This is the moving base of a screwdriving fixture. The datum lies midway between two 16 mm guide shafts, tapped M8, that stand on it at x = ±86, y = 0. An air cylinder's rod drives it at x = 30, y = 0 with 528 N through a joint that needs a 12 mm hole and, below a 5 mm web, a 17 mm recess. The cylinder's 53 mm square body comes within 2 mm of the plate, yet two 4 mm tubes and three 2 mm leads must pass beneath it to the rear near x = 51. A small cylinder stands at x = 45, y = -85, its 6 mm rod already carrying a 10 mm tip below. A 4 mm sensor with 6 mm nuts stands at x = -42, y = -85. A nest hangs from M5 screws at x = ±57, y = 0 and from dowelled blocks at x = ±79, y = -55. The driver pushes it up with 260 N at x = 4, y up to 38. Yearly need: 60.

Everything is located from this plate, so it is milled from 6061, with both shaft seats and all dowel holes cut in one set-up. It measures 212 x 130 x 12 mm.

The shafts must stand square under load. Each takes half of 260 N x 38 mm and of 260 N x 26 mm, together 6 N m. An M8 screw at 18 N m clamps with about 11 kN, and the joint would open only near 28 N m. The seats are 3 mm deep and the screw heads sink 5 mm, which leaves a 4 mm web.

The lines run in a channel 20 mm wide and 5 mm deep, so a 4 mm tube lies below the surface. A pocket across it, 7 mm deep, takes a clip that holds them down.

The slot for the small cylinder's rod is 9.2 mm wide and open to the front. The 10 mm tip couldn't drop through it, but the finished cylinder slides in sideways. The sensor's slot, 7.4 mm wide, clears its nut.

The model, in FreeCAD:

```python
"""Carrier plate."""

import math

import FreeCAD as App
import Part
from FreeCAD import Vector

SIDES = (-1, 1)
CLEARANCE = {3: 3.4, 5: 5.5, 8: 8.5}
CBORE_D, CBORE_DEPTH = 9.5, 5.5  # for M5 heads
DOWEL_SLIP = 5.03
LEAD_IN = 0.3
NEST_FRONT = -75
BLOCK_W = 40
BLOCK_X = 79
BLOCK_Y = NEST_FRONT + BLOCK_W / 2
BLOCK_UPPER_SCREWS = [(-12, 0), (12, 0)]
BLOCK_UPPER_DOWELS = [(-12, -12), (12, 12)]
SEAT_PLAY = 0.2
DOME_X = 57
PLATE_W, PLATE_T, PLATE_R, NOTCH_LIP = 212, 12, 10, 2
PLATE_FRONT, PLATE_REAR = -100, 30
SENSOR_NOTCH, STOP_NOTCH = 7.4, 9.2
CHANNEL_X, CHANNEL_W, CHANNEL_DEPTH, CHANNEL_FRONT, CHANNEL_R = 51, 20, 5, -62, 5  # way for tubes and leads
GROOVE_W, GROOVE_Y, GROOVE_FRONT = 7, -42, -72  # way for the sensor's lead
SHAFT_X = 86
SHAFT_D = 16
SHAFT_SEAT = 3
SHAFT_CBORE_D, SHAFT_CBORE_DEPTH = 15, 5
LIFT_X = 30
SLEEVE_D = 11
SLEEVE_FLANGE_D = 16
JOINT_WEB = 5
JOINT_FLOAT = 0.5
STOP_X = 45
STOP_Y = -85
STOP_HOLES = 22
SENSOR_X = -42
BRACKET_SLOT_X = 10.5
BRACKET_SCREWS = 11
CLIP_W = 40
CLIP_SCREWS = 30
CLIP_SCREW_Z = 5
CLIP_THREAD, CLIP_DRILL = 8, 10  # in the plate's rear edge
CHANNEL_CLIP_T, CHANNEL_CLIP_H, CHANNEL_CLIP_Y = 10, 7, -19  # under the lift barrel's front, flush with the plate


def outline(corners, z=0):
    """A flat face at height z through corners (x, y, radius)."""
    points = [Vector(x, y, z) for x, y, _ in corners]
    arcs = []
    for i, (_, _, radius) in enumerate(corners):
        corner = points[i]
        back = (points[i - 1] - corner).normalize()
        ahead = (points[(i + 1) % len(points)] - corner).normalize()
        half_angle = back.getAngle(ahead) / 2
        reach = radius / math.tan(half_angle)
        middle = corner + (back + ahead).normalize() * (radius / math.sin(half_angle) - radius)
        arcs.append((corner + back * reach, middle, corner + ahead * reach))
    edges = []
    for i, (start, middle, end) in enumerate(arcs):
        edges.append(Part.Arc(start, middle, end).toShape())
        edges.append(Part.LineSegment(end, arcs[(i + 1) % len(arcs)][0]).toShape())
    return Part.Face(Part.Wire(edges))


def slot(start, end, width):
    """A flat face with round ends about the centres start and end."""
    along = (end - start).normalize() * (width / 2)
    side = Vector(-along.y, along.x, 0)
    return Part.Face(Part.Wire([
        Part.LineSegment(start - side, end - side).toShape(),
        Part.Arc(end - side, end + along, end + side).toShape(),
        Part.LineSegment(end + side, start + side).toShape(),
        Part.Arc(start + side, start - along, start - side).toShape()]))


def seat(x, y, z, d, depth):
    """The room of a flat-bottomed seat with its lead-in, from z down."""
    bore = Part.makeCylinder(d / 2, depth - LEAD_IN, Vector(x, y, z - depth))
    lead_in = Part.makeCone(d / 2, d / 2 + LEAD_IN, LEAD_IN, Vector(x, y, z - LEAD_IN))
    return bore.fuse(lead_in)


def bores(points, radius, z=0, height=PLATE_T):
    """Upright cylinders at points, from z up."""
    return [Part.makeCylinder(radius, height, Vector(x, y, z)) for x, y in points]


def handed(points, sides=SIDES):
    """Points of the right side, for the sides asked for."""
    return [(side * x, y) for side in sides for x, y in points]


def on_blocks(points, sides=SIDES):
    return handed([(BLOCK_X + x, BLOCK_Y + y) for x, y in points], sides)


SHAFTS = handed([(SHAFT_X, 0)])
DOMES = handed([(DOME_X, 0)])
STOP_SCREWS = [(STOP_X + side * STOP_HOLES / 2, STOP_Y) for side in SIDES]
SENSOR_SCREWS = [(SENSOR_X + BRACKET_SLOT_X, STOP_Y + side * BRACKET_SCREWS / 2) for side in SIDES]
CLIP_HOLES = [(CHANNEL_X + side * CLIP_SCREWS / 2, CLIP_SCREW_Z) for side in SIDES]
CHANNEL_CLIP_HOLES = [(CHANNEL_X + side * CLIP_SCREWS / 2, CHANNEL_CLIP_Y) for side in SIDES]


def plate_blank():
    """The plate with its two front notches."""
    half = PLATE_W / 2
    blank = outline([
        (-half, PLATE_FRONT, PLATE_R), (half, PLATE_FRONT, PLATE_R),
        (half, PLATE_REAR, PLATE_R), (-half, PLATE_REAR, PLATE_R)]).extrude(Vector(0, 0, PLATE_T))
    for x, width in ((SENSOR_X, SENSOR_NOTCH), (STOP_X, STOP_NOTCH)):
        notch = slot(Vector(x, 2 * PLATE_FRONT - STOP_Y, 0), Vector(x, STOP_Y, 0), width)
        blank = blank.cut(notch.extrude(Vector(0, 0, PLATE_T)))
    lips = [e for e in blank.Edges
            if abs(e.CenterOfMass.z - PLATE_T / 2) < 0.01
            and abs(e.CenterOfMass.y - PLATE_FRONT) < 0.01
            and abs(e.CenterOfMass.x) < half - 2 * PLATE_R]
    return blank.makeFillet(NOTCH_LIP, lips)


def channel_outline(z):
    """The channel under the lift cylinder, and the groove that joins it from the sensor."""
    left, right, out = CHANNEL_X - CHANNEL_W / 2, CHANNEL_X + CHANNEL_W / 2, PLATE_REAR + CHANNEL_W
    half, end = GROOVE_W / 2, GROOVE_W / 2 - 0.1
    return outline([
        (right, out, CHANNEL_R), (left, out, CHANNEL_R), (left, GROOVE_Y + half, CHANNEL_R),
        (SENSOR_X - half, GROOVE_Y + half, CHANNEL_R + GROOVE_W), (SENSOR_X - half, GROOVE_FRONT, end),
        (SENSOR_X + half, GROOVE_FRONT, end), (SENSOR_X + half, GROOVE_Y - half, CHANNEL_R),
        (left, GROOVE_Y - half, CHANNEL_R), (left, CHANNEL_FRONT, CHANNEL_R), (right, CHANNEL_FRONT, CHANNEL_R)], z)


def clip_pocket_outline(z):
    """The channel clip's seat in the carrier plate."""
    reach = (CLIP_W - CHANNEL_CLIP_T) / 2
    return slot(Vector(CHANNEL_X - reach, CHANNEL_CLIP_Y, z), Vector(CHANNEL_X + reach, CHANNEL_CLIP_Y, z),
                CHANNEL_CLIP_T + 2 * SEAT_PLAY)


plate = plate_blank()
plate = plate.cut(channel_outline(PLATE_T - CHANNEL_DEPTH).extrude(Vector(0, 0, CHANNEL_DEPTH)))
plate = plate.cut(clip_pocket_outline(PLATE_T - CHANNEL_CLIP_H).extrude(Vector(0, 0, CHANNEL_CLIP_H)))

holes = [seat(x, y, PLATE_T, SHAFT_D, SHAFT_SEAT) for x, y in SHAFTS]  # seats 16 H7
holes += bores(SHAFTS, CLEARANCE[8] / 2)
holes += bores(SHAFTS, SHAFT_CBORE_D / 2, 0, SHAFT_CBORE_DEPTH)
holes += bores([(LIFT_X, 0)], SLEEVE_D / 2 + JOINT_FLOAT)
holes += bores([(LIFT_X, 0)], SLEEVE_FLANGE_D / 2 + JOINT_FLOAT, 0, PLATE_T - JOINT_WEB)
holes += bores(on_blocks(BLOCK_UPPER_SCREWS), CLEARANCE[5] / 2)
holes += bores(on_blocks(BLOCK_UPPER_SCREWS), CBORE_D / 2, PLATE_T - CBORE_DEPTH, CBORE_DEPTH)
holes += bores(on_blocks(BLOCK_UPPER_DOWELS), DOWEL_SLIP / 2)
holes += [Part.makeCone(DOWEL_SLIP / 2 + LEAD_IN, DOWEL_SLIP / 2, LEAD_IN, Vector(x, y, 0))
          for x, y in on_blocks(BLOCK_UPPER_DOWELS)]
holes += bores(DOMES, 5 / 2)
holes += bores(STOP_SCREWS + SENSOR_SCREWS + CHANNEL_CLIP_HOLES, 3 / 2)
for x, z in CLIP_HOLES:
    holes.append(Part.makeCylinder(3 / 2, CLIP_THREAD, Vector(x, PLATE_REAR, z), Vector(0, -1, 0)))
    holes.append(Part.makeCylinder(2.5 / 2, CLIP_DRILL, Vector(x, PLATE_REAR, z), Vector(0, -1, 0)))
for hole in holes:
    plate = plate.cut(hole)

result = plate.removeSplitter()
Part.show(result)
```
